- Covers a small spring-loaded lock on an air cylinder and backs its spring.
- Datum: the seat on the lock's holder, z = 0 upward, on the lock's axis.
- Room: a recess along the cylinder, 31.6 mm wide in y, whose floor is at z = 0; open above.
- Holder: M3 threads at (-4.5, 8.75) and (4.5, -8.75) for M3 x 6 screws with 5.5 mm heads. A 12 mm recess contains a washer, its top at z = -0.7, which must be held down.
- Spring: 5.5 mm outside, upper end at z = 8, 5 N.
- An M2.5 release bolt passes along the axis.
- The spring's space must breathe.
- A soft rubber cover must clip on round the bolt.
- Load: 45 N upward through the washer.
- Outdoor use: none; moisture and knocks, yes.
- 5,000 a year.

Spring room, screw seats and washer pilot make an awkward shape to mill, and the loads are light. At 5,000 a year I die cast it in A380 and paint it black.

The block is 15 x 23.5 x 6 mm. Two corners step down to 2.7 mm, so the M3 x 6 screws reach 3.3 mm into the holder. The two other corners are cored from below to avoid thick metal.

A pilot 11.7 mm across and 0.7 mm deep holds the washer. The spring room narrows from 7 to 5.9 mm with its 4° draft and ends at z = 8. A notch 1.5 mm wide lets it breathe at the seat.

The boss is 9 mm across and 3.3 mm high, with a 3.6 mm hole for the bolt. Its groove, 8 mm across and 1.5 mm high, holds the rubber cover. It is an undercut, so it is machined after casting; about 1 mm of wall remains.

The part in build123d (millimetres):

```python
"""Lock cap."""

from math import copysign, radians, tan
from build123d import *

EDGE = 0.3  # broken edges
LOCK_PITCH_X = 9
LOCK_PITCH_Y = 17.5
CAP_SCREW_HOLE = 3.7
CAP_SCREWS = [(s * LOCK_PITCH_X / 2, -s * LOCK_PITCH_Y / 2) for s in (-1, 1)]
CAP_L, CAP_W, CAP_H, CAP_R, CAP_SEAT_H, CAP_NOTCH_R = 15, 23.5, 6, 0.8, 2.7, 3.3
DRAFT_OUT, DRAFT_IN, CAST_R = 2, 4, 0.5
CAP_BOSS_D, CAP_BOSS_H, CAP_HOLE = 9, 3.3, 3.6
CAP_NECK_D, CAP_NECK_H = 8, 1.5  # groove for the rubber cap's lip
SPRING_ROOM_D, SPRING_ROOM_H = 7, 8
CAP_PILOT_D, CAP_PILOT_H = 11.7, 0.7
CAP_CORE_D, CAP_CORE_H, CAP_CORE_AT = 4.5, 3.5, (3.3, 7.8)  # cored from below
BLEED_W, BLEED_H = 1.5, 0.5  # vents the spring room
BOOT_D = 10.8
UP = (Align.CENTER, Align.CENTER, Align.MIN)


def rims(part, *circles):
    """The circular edges about the z axis at each (diameter, z)."""
    return [e for e in part.edges().filter_by(GeomType.CIRCLE) for d, z in circles
            if abs(2 * e.radius - d) < 1e-3 and (e.arc_center - Vector(0, 0, z)).length < 1e-3]


def ring_groove(root_d, outer_d, z, width):
    """The room of a groove from z upward."""
    with BuildPart(mode=Mode.PRIVATE) as room:
        with BuildSketch(Plane.XY.offset(z)):
            Circle(outer_d / 2)
            Circle(root_d / 2, mode=Mode.SUBTRACT)
        extrude(amount=width)
    return room.part


def drafted(d, height, draft):
    """A pin of diameter d on z = 0 that narrows upward by its draft."""
    with BuildPart(mode=Mode.PRIVATE) as pin:
        Cone(d / 2, d / 2 - height * tan(radians(draft)), height, align=UP)
    return pin.part


def lock_cap_casting():
    with BuildPart() as steps:  # two corners are stepped down for the screws
        with BuildSketch(Plane.XY.offset(CAP_SEAT_H)):
            with Locations(*[(x + copysign(CAP_NOTCH_R, x), y + copysign(CAP_NOTCH_R, y)) for x, y in CAP_SCREWS]):
                RectangleRounded(4 * CAP_NOTCH_R, 4 * CAP_NOTCH_R, CAP_NOTCH_R)
        extrude(amount=CAP_H, taper=-DRAFT_OUT)
        fillet(steps.edges().group_by(Axis.Z)[0], CAST_R)
    with BuildPart() as cap:
        with BuildSketch():
            RectangleRounded(CAP_L, CAP_W, CAP_R)
        extrude(amount=CAP_H, taper=DRAFT_OUT)
        fillet(cap.edges().group_by(Axis.Z)[-1], EDGE)
        add(steps.part, mode=Mode.SUBTRACT)
        with Locations((0, 0, CAP_H)):
            add(drafted(CAP_BOSS_D, CAP_BOSS_H, DRAFT_OUT))
        fillet(rims(cap, (CAP_BOSS_D, CAP_H)), CAST_R)
        with BuildSketch():  # pilot
            Circle(CAP_PILOT_D / 2)
            Circle(SPRING_ROOM_D / 2, mode=Mode.SUBTRACT)
        extrude(amount=-CAP_PILOT_H)
        add(drafted(SPRING_ROOM_D, SPRING_ROOM_H, DRAFT_IN), mode=Mode.SUBTRACT)
        with Locations((0, 0, SPRING_ROOM_H)):
            add(drafted(CAP_HOLE, CAP_BOSS_H, DRAFT_IN), mode=Mode.SUBTRACT)
        with Locations(CAP_CORE_AT, (-CAP_CORE_AT[0], -CAP_CORE_AT[1])):
            add(drafted(CAP_CORE_D, CAP_CORE_H, DRAFT_IN), mode=Mode.SUBTRACT)
        fillet(cap.edges().filter_by_position(Axis.Z, CAP_CORE_H - 0.01, CAP_CORE_H + 0.01), CAST_R)
        with Locations(*CAP_SCREWS):
            add(drafted(CAP_SCREW_HOLE, CAP_SEAT_H, DRAFT_IN), mode=Mode.SUBTRACT)
        with Locations((0, 0, BLEED_H)):  # bleed notch toward the rear
            Box(CAP_L, BLEED_W, BLEED_H + CAP_PILOT_H, align=(Align.MIN, Align.CENTER, Align.MAX), mode=Mode.SUBTRACT)
    return cap.part


casting = lock_cap_casting()
with BuildPart() as cap:
    add(casting)
    add(ring_groove(CAP_NECK_D, BOOT_D, CAP_H, CAP_NECK_H), mode=Mode.SUBTRACT)

result = cap.part
```
